Needed: the pressure housing round one gear pair of a hydraulic pump, 3,000 a year. From the middle of its section, x to the outlet and y up, the gears turn at y = ±15.7 with 36.45 mm tips; gears and the bearing blocks at both ends make a stack 71.84 mm long that wants about 0.15 mm of end play, and seals behind the blocks end against the bore wall. Flat iron faces close both ends, held by four M10 bolts on a 60 mm square, each face located by 6 x 14 dowels at (-17, 39.5) and (14, -41) and sealed by an O-ring of 2 mm cord; a 16 mm suction passage continues at (-17, 0). The outlet, at 175 bar, takes an M18 x 1.5 ISO 6149 fitting and the inlet opposite an M26 x 1.5 ISO 9974-1 one, while mounting bolt heads pass 45 mm from the middle on both sides.

Bores, passage and outside all run straight through, so the body is a 72 mm length sawn from a 6061-T6 extrusion, then bored and faced.

- The bores are 36.5 mm, 0.025 mm clear of the tooth tips all round. Their mouths stay square: a chamfer would lead oil past the ends of the block seals.
- Walls above and below the bores are 17.5 mm. Pressure over the 67.9 mm bore height gives 17.5 x 67.9 / (2 x 17.55) = 34 MPa mean tension, before bending.
- Flats at ±42 mm carry the ports and stay inside the bolt heads.
- Each end has an oval groove 1.5 mm deep, which squeezes the 2 mm cord by 25%. It bows outward to pass outside the suction passage.
- Dowel holes are reamed to 5.98 mm, so the dowels stay in the body.

CAD program (CadQuery, mm):

```python
"""Front body."""

from math import hypot, radians, tan
import cadquery as cq

MODULE = 2.5
TEETH = 12
SHIFT = 0.3
CENTRES = 31.4
FRONT_GEAR = 32
BORE = MODULE * (TEETH + 2 + 2 * SHIFT)
MID = CENTRES / 2
AXES = [(0, -MID), (0, MID)]  # drive gear and idler, from the middle of a body
BLOCK_ROOM = 20
CROWN_R, CORNER_R, BLEND_R = 51.5, 11, 12
PAD_X, PAD_H, PAD_SLOPE = 42, 54, 2  # the flats that carry the ports
WAIST = 30  # across the figure-eight bore
GALLERY_D, GALLERY_X = 16, -17  # the suction passage, past the blocks and on out of the body
BOLT_PITCH = 60
BOLT_HOLE = 11
BOLTS = [(x * BOLT_PITCH / 2, y * BOLT_PITCH / 2) for x, y in ((1, 1), (-1, 1), (-1, -1), (1, -1))]
SIDE = BOLT_PITCH + 2 * CORNER_R
DOWELS = [(-17, 39.5), (14, -41)]  # uneven, so that the housings fit one way only
DOWEL_D = 6
DOWEL_DEEP = 8
DOWEL_PRESS = DOWEL_D - 0.02
LOOP_R = 22.5
LOOP_W = 2.7
LOOP_DEEP = 1.5
LOOP_BOW = 20  # x of the centre of the arc on which the seal passes outside the gallery
OUTLET = dict(thread=18, pitch=1.5, full=14.5, spot=30, mouth=19.8, cone=2.4, throat=12)
INLET = dict(thread=26, pitch=1.5, full=16, spot=35, mouth=26.2, cone=0, throat=24.5)
SPOT_DEEP, CONE_ANGLE, OUTLET_BACK = 1, 15, 4.5
DRILL_ANGLE = 140
TAP_LEAD, TAP_ROOM = 2.5, 1.5  # pitches tapped beyond the full thread, and drilled beyond those
FRONT_L = FRONT_GEAR + 2 * BLOCK_ROOM


def stack_block(length):
    """A crown above and below, and a round corner about each tie bolt."""
    crown = (
        cq.Workplane("XY").circle(CROWN_R).extrude(-length)
        .intersect(cq.Workplane("XY").rect(BOLT_PITCH + CORNER_R, 3 * CROWN_R).extrude(-length))
    )
    corners = cq.Workplane("XY").rect(SIDE, SIDE).extrude(-length).edges("|Z").fillet(CORNER_R)
    return (
        crown.union(corners)
        .edges("|Z")
        .filter(lambda e: abs(hypot(e.Center().x, e.Center().y) - CROWN_R) < 0.01)
        .fillet(BLEND_R)
    )


def body_block(length):
    side = [(SIDE / 2, -PAD_H / 2 - PAD_SLOPE), (PAD_X, -PAD_H / 2), (PAD_X, PAD_H / 2), (SIDE / 2, PAD_H / 2 + PAD_SLOPE)]
    pads = cq.Workplane("XY").polyline(side + [(-x, -y) for x, y in side]).close().extrude(-length)
    return stack_block(length).union(pads)


def bore_outline(d=BORE):
    return (
        cq.Sketch()
        .push(AXES).circle(d / 2).reset()
        .rect(WAIST, CENTRES)
        .push([(GALLERY_X, 0)]).circle(GALLERY_D / 2).reset()
        .clean()
    )


def loop_outline(r):
    """An oval at radius r round both gears, bowed out on the inlet side."""
    bow = hypot(LOOP_BOW, MID)
    x, y = -LOOP_BOW * r / bow, MID + MID * r / bow
    return (
        cq.Workplane("XY")
        .moveTo(r, -MID)
        .lineTo(r, MID)
        .threePointArc((0, MID + r), (x, y))
        .threePointArc((LOOP_BOW - bow - r, 0), (x, -y))
        .threePointArc((0, -MID - r), (r, -MID))
        .close()
    )


def port_depths(port):
    """How deep a port is tapped."""
    tapped = port["full"] + TAP_LEAD * port["pitch"]
    return tapped, tapped + TAP_ROOM * port["pitch"]


def port_room(port, reach, sunk):
    """Spot face, sealing cone, thread, tap hole and throat, down from a face at z = 0."""
    r, core, throat = port["thread"] / 2, (port["thread"] - port["pitch"]) / 2, port["throat"] / 2
    seat = port["mouth"] / 2 - port["cone"] * tan(radians(CONE_ANGLE))
    (tapped, floor), point = port_depths(port), throat / tan(radians(DRILL_ANGLE / 2))
    steps = [(0, 0), (port["mouth"] / 2, 0), (seat, port["cone"]), (r, port["cone"] + seat - r), (r, tapped),
             (core, tapped), (core, floor), (throat, floor), (throat, reach - sunk), (0, reach - sunk + point)]
    room = (
        cq.Workplane("XZ")
        .polyline([(x, -sunk - z) for x, z in dict.fromkeys(steps)])
        .close()
        .revolve(360, (0, 0, 0), (0, 1, 0))
    )
    return room.union(cq.Workplane("XY").circle(port["spot"] / 2).extrude(-sunk))


length = FRONT_L

outlet, inlet = (port_room(port, PAD_X, SPOT_DEEP) for port in (OUTLET, INLET))
groove = (
    loop_outline(LOOP_R + LOOP_W / 2).extrude(-LOOP_DEEP)
    .cut(loop_outline(LOOP_R - LOOP_W / 2).extrude(-LOOP_DEEP))
)
dowels = cq.Workplane("XY").pushPoints(DOWELS).circle(DOWEL_PRESS / 2).extrude(-DOWEL_DEEP)

result = (
    body_block(length)
    .cut(cq.Workplane("XY").placeSketch(bore_outline()).extrude(-length))
    .cut(cq.Workplane("XY").pushPoints(BOLTS).circle(BOLT_HOLE / 2).extrude(-length))
    .cut(groove)
    .cut(groove.translate((0, 0, LOOP_DEEP - length)))
    .cut(dowels)
    .cut(dowels.translate((0, 0, DOWEL_DEEP - length)))
    .cut(outlet.rotate((0, 0, 0), (0, 1, 0), 90).translate((PAD_X, 0, -length / 2 - OUTLET_BACK)))
    .cut(inlet.rotate((0, 0, 0), (0, 1, 0), -90).translate((-PAD_X, 0, -length / 2)))
)
```
